Two motor leads leave a robot's forearm through a 44 mm hole, coil round the wrist axis and go down a tube on that axis, and this part shields them from knocks, dust and splash. On the flat plate that it stands on, with the wrist axis as datum and x toward the hole, the hole is at x 390, the coil reaches 97 mm from the axis and 38 mm above the plate, and M5 threads lie at (−76, ±76) and (295, ±53). The leads twist by 115 degrees either way as the wrist turns and need room to move; 150 covers are needed a year.

The shape follows the cables: a 118 mm radius round the coil, a 44 mm radius round the hole, and straight sides between. With 3 mm walls there is 18 mm beside the coil for the leads to work in. At 44 mm high, the hood leaves 3 mm over them.

Four posts of 16 mm take the screws. The two near the coil merge with the wall and stand 2.5 mm clear of the leads at rest; whether the leads touch them when the coil opens is to be tested. Each screw head is sunk to 6 mm above the plate, so a short M5 clamps a solid foot and the roof carries no screw force. The top edge is chamfered by 6 mm.

An injection mould for a hood 552 mm long costs tens of thousands of euros, much to stake on 150 a year. Sintered PA12 needs none, is tough enough for knocks, and can be painted. But if a moulded hood is 150 euros cheaper, it saves 150 × 150 = 22 500 euros a year, and a mould of 45 000 is paid back in two years; so both ways are to be quoted before the series starts.

The model, in FreeCAD:

```python
"""Cable cover. It stands on z = 0, and the wrist axis is at x = -1710, y = 0."""

import FreeCAD as App
import Part
from FreeCAD import Vector
import math

FOREARM_LENGTH = 1710
M5_CLEAR, M5_SINK = 5.5, 10
CHEEK_CABLE = (-1320, 44)
CABLE_COVER_H = 44
CABLE_COVER_WALL = 3
CABLE_COVER, CABLE_COVER_SCREWS = [(-FOREARM_LENGTH, 0, 118), (CHEEK_CABLE[0], 0, 44)], [(x, side * z) for x, z in ((-1786, 76), (-1415, 53)) for side in (-1, 1)]


def belt(circles, inset=0):
    """The face inside a belt that runs anticlockwise round two circles (x, y, r), side by side along X."""
    (xa, y, ra), (xb, _, rb) = circles
    ra, rb = ra - inset, rb - inset
    c = (ra - rb) / (xb - xa)
    s = math.sqrt(1 - c * c)
    a_low, a_high = Vector(xa + ra * c, y - ra * s, 0), Vector(xa + ra * c, y + ra * s, 0)
    b_low, b_high = Vector(xb + rb * c, y - rb * s, 0), Vector(xb + rb * c, y + rb * s, 0)
    edges = [
        Part.LineSegment(a_low, b_low).toShape(),
        Part.Arc(b_low, Vector(xb + rb, y, 0), b_high).toShape(),
        Part.LineSegment(b_high, a_high).toShape(),
        Part.Arc(a_high, Vector(xa - ra, y, 0), a_low).toShape(),
    ]
    return Part.Face(Part.Wire(edges))


def prism(face, low, high, edge):
    """A face drawn in (x, y), extruded along Z; its upper rim is broken."""
    body = face.translated(Vector(0, 0, low)).extrude(Vector(0, 0, high - low))
    rim = [e for e in body.Edges if e.CenterOfMass.z > high - 0.01]
    return body.makeChamfer(edge, rim)


POST_D, POST_FLOOR = 16, 6
circles = CABLE_COVER
height = CABLE_COVER_H
wall = CABLE_COVER_WALL
edge = 6
screws = CABLE_COVER_SCREWS

hood = prism(belt(circles), 0, height, edge)
hood = hood.cut(prism(belt(circles, wall), -1, height - wall, edge - wall))

posts = [Part.makeCylinder(POST_D / 2, height - 1, Vector(x, y, 0)) for x, y in screws]
hood = hood.fuse(posts).removeSplitter()

holes = [Part.makeCylinder(M5_CLEAR / 2, height + 2, Vector(x, y, -1)) for x, y in screws]
sinks = [Part.makeCylinder(M5_SINK / 2, height + 1 - POST_FLOOR, Vector(x, y, POST_FLOOR)) for x, y in screws]
hood = hood.cut(holes).cut(sinks)

result = hood.removeSplitter()
Part.show(result)
```
